Stiff base of an operating panel on a bench instrument. It holds the display and the key circuit board, and a thin foil covers its face. Positions are (across, up) from the middle of that face.

- Housing: a recess of 102.6 x 77.9 mm with 3 mm corners. Its floor lies 1.5 mm behind the face and is open over 87 x 66 mm, centred 2.2 mm above the middle.
- Display board: screw holes at (±37.5, -0.5 and 30.5), front 10 mm behind the face.
- Key board: screw holes at (±37.5, -8.5 and -25.5), front also 10 mm behind the face.
- Clear panes, 1.5 mm thick, level with the face: 68 x 20 mm at (0, 15) and 7 x 7 mm at (0, -8).
- Four keys at (±9 and ±27, -16). Each is a raised triangle in the foil, point up, 14.2 mm wide and 12.8 mm high at its base, and must bend freely.
- A key press is about 4 N. No screw may show in front.
- 1,000 a year.

Everything on this panel hangs from one flat plate, and its front has to stay smooth under a thin foil. It is laser-cut from 1.5 mm aluminium, which puts its face at the right height over the recess floor and level with the panes. The outline is 102 x 76 mm, so there is a gap all round and a rim to glue on the recess floor.

Eight 4.2 mm holes take self-clinching standoffs, 10 mm long. The soft sheet flows round their hardened heads, so both boards are screwed on from behind and nothing stands up under the foil.

The pane openings are 0.2 mm larger than the panes. The key openings follow the raised triangles with 0.4 mm to spare on each flank, so the foil bends beside the key and does not rub on a metal edge. At a key pitch of 18 mm this leaves webs of 3 mm between the openings. Tumbling takes off the burrs that would mark the foil.

The part in CadQuery (millimetres):

```python
"""Keypad plate."""

from math import cos, radians, sin
import cadquery as cq

CLINCH = {3: 4.2, 4: 5.4}  # holes for self-clinching nuts and standoffs
THIN = 1.5
PAD_W = 102
PAD_L = 76
LCD_Y, KEY_Y, LAMP_Y, KEY_X, KEY_R = 15, -16, -8, [(i - 1.5) * 18 for i in range(4)], 9
LCD_HOLES = [(x, y) for x in (-37.5, 37.5) for y in (LCD_Y - 15.5, LCD_Y + 15.5)]
KEY_HOLES = [(x, y) for x in (-37.5, 37.5) for y in (-8.5, -25.5)]
LAMP_W = 7


def rounded_plate(width, length, corner, y=0):
    return (
        cq.Workplane("XY")
        .center(0, y)
        .rect(width, length)
        .extrude(-THIN)
        .edges("|Z")
        .fillet(corner)
    )


def triangle(radius, corner):
    points = [(radius * cos(radians(a)), radius * sin(radians(a))) for a in (90, 210, 330)]
    return cq.Workplane("XY").polyline(points).close().extrude(-THIN).edges("|Z").fillet(corner)


def key_outline(grow):
    return triangle(KEY_R + 2 * grow, 1.5 + grow)


plate = (
    rounded_plate(PAD_W, PAD_L, 3)
    .cut(rounded_plate(68.2, 20.2, 1, LCD_Y))
    .cut(rounded_plate(LAMP_W + 0.2, LAMP_W + 0.2, 1, LAMP_Y))
)
key = key_outline(0.8)
for x in KEY_X:
    plate = plate.cut(key.translate((x, KEY_Y, 0)))
plate = plate.pushPoints(LCD_HOLES + KEY_HOLES).hole(CLINCH[3])

result = plate
```
